This is the front cross member of a rover's frame; five a year. Datum: its middle, with its rear face as the mounting plane.

Two side rails, 40 wide and 80 high, butt against the rear face at ±335 mm. Each has two M8 threads in its end, 40 mm apart in height. The rails come with button-head screws already in those threads, and must be tightened from the front.

Two leg clamps bear on the rear face with M8 screws at ±240 and ±280 mm, in two rows 40 mm apart. Each has two tongues in line, 22 long, 7.7 wide and 4 high, to key it against turning. Two lengthwise rails hang below at ±100 mm, on one M8 each. A steering head stands behind each end: one of its ribs meets the rear face 371 to 395 mm from the middle, and two filler plugs face forward at 448 and 502 mm, level with the member, their heads 7.5 mm behind its rear face. Customers will add brackets anywhere along it.

A skidding wheel puts 520 N m into one end, bending the member up and down. Outdoor use.

Brackets anywhere, keyed clamps and screws already fitted all ask for continuous slots. So the beam is bought 40 x 80 slotted profile in anodised 6063, sawn to 920 mm and drilled in a jig.

It stands 80 high, since the leg's moment bends it up and down. With roughly 18.5 cm³ of section at the holes, 520 N m gives about 28 MPa, far below yield.

The slots are 40 mm apart and 8.4 wide, so they match both rows of clamp screws and take the 7.7 mm tongues. The rails' screw heads slide in under the slot lips. Four 7 mm holes at ±335 mm, straight through the beam, let a key reach those screws from the front.

All other fixings use slot nuts and need no machining. The ends run 105 mm past the side rails, which covers the steering heads' ribs and their filler plugs at 448 mm, but leaves the plugs at 502 mm free for filling.

The model, in FreeCAD:

```python
"""Front beam.

Drawn along z from 0 to 920, with the section's centre on the z axis: the beam's middle is z = 460, its rear face x = 20, and y points up.
"""

import FreeCAD as App
import Part
from FreeCAD import Vector

TRACK = 950
RIB_OUT = 120
CELL, SLOT, SLOT_LIP, SLOT_ROOM, SLOT_DEPTH, CORE_D, PROFILE_R, PROFILE_VOID = 40, 8.4, 4.5, 20, 12.2, 6.8, 3, 6.4
BEAM_L = 920
RAIL_X = TRACK / 2 - RIB_OUT - CELL / 2
X, Z = Vector(1, 0, 0), Vector(0, 0, 1)
SIDES = (-1, 1)
CORES = [k * CELL / 2 for k in SIDES]


def prism(points, length):
    corners = [Vector(x, y, 0) for x, y in points]
    return Part.Face(Part.makePolygon(corners + corners[:1])).extrude(Z * length)


def rounded_bar(w, h, r, length, x=0, y=0):
    """Bar along z, centred on (x, y), with its long edges rounded."""
    box = Part.makeBox(w, h, length, Vector(x - w / 2, y - h / 2, 0))
    return box.makeFillet(r, [e for e in box.Edges if e.BoundBox.ZLength > length / 2])


def profile(cells, length):
    """Slotted profile, one cell wide in x and so many high in y."""
    face, lip, half = CELL / 2, CELL / 2 - SLOT_LIP, SLOT_ROOM / 2
    side = [(face, SLOT / 2), (lip, SLOT / 2), (lip, half), (lip - 2.5, half), (face - SLOT_DEPTH, half + 2.5 + SLOT_LIP - SLOT_DEPTH)]
    slot = prism(side + [(x, -y) for x, y in side[::-1]], length)
    centres = [Vector(0, (k - (cells - 1) / 2) * CELL, 0) for k in range(cells)]
    places = [(p, a) for p in centres for a in (0, 180)] + [(centres[-1], 90), (centres[0], 270)]

    cutters = [slot.transformed(App.Placement(p, App.Rotation(Z, a)).toMatrix()) for p, a in places]
    cutters += [Part.makeCylinder(CORE_D / 2, length, p) for p in centres]
    cutters += [rounded_bar(PROFILE_VOID, PROFILE_VOID, 1.2, length, i * (CELL - 10) / 2, j * (cells * CELL - 10) / 2)
                for i in SIDES for j in SIDES]
    if cells == 2:
        void = [(5, 12.2), (10, 7.2), (17.5, 7.2), (17.5, -7.2), (10, -7.2), (5, -12.2)]
        cutters.append(prism(void[::-1] + [(-x, y) for x, y in void], length))
    return rounded_bar(CELL, cells * CELL, PROFILE_R, length).cut(cutters)


length = BEAM_L
cells = 2

bar = profile(cells, length)

# Profiles run along z from 0; the 7 mm holes let a key reach the core screws.
holes = [Part.makeCylinder(7 / 2, CELL, Vector(CELL / 2, c, BEAM_L / 2 + s * RAIL_X), -X) for s in SIDES for c in CORES]

result = bar.cut(holes)
Part.show(result)
```
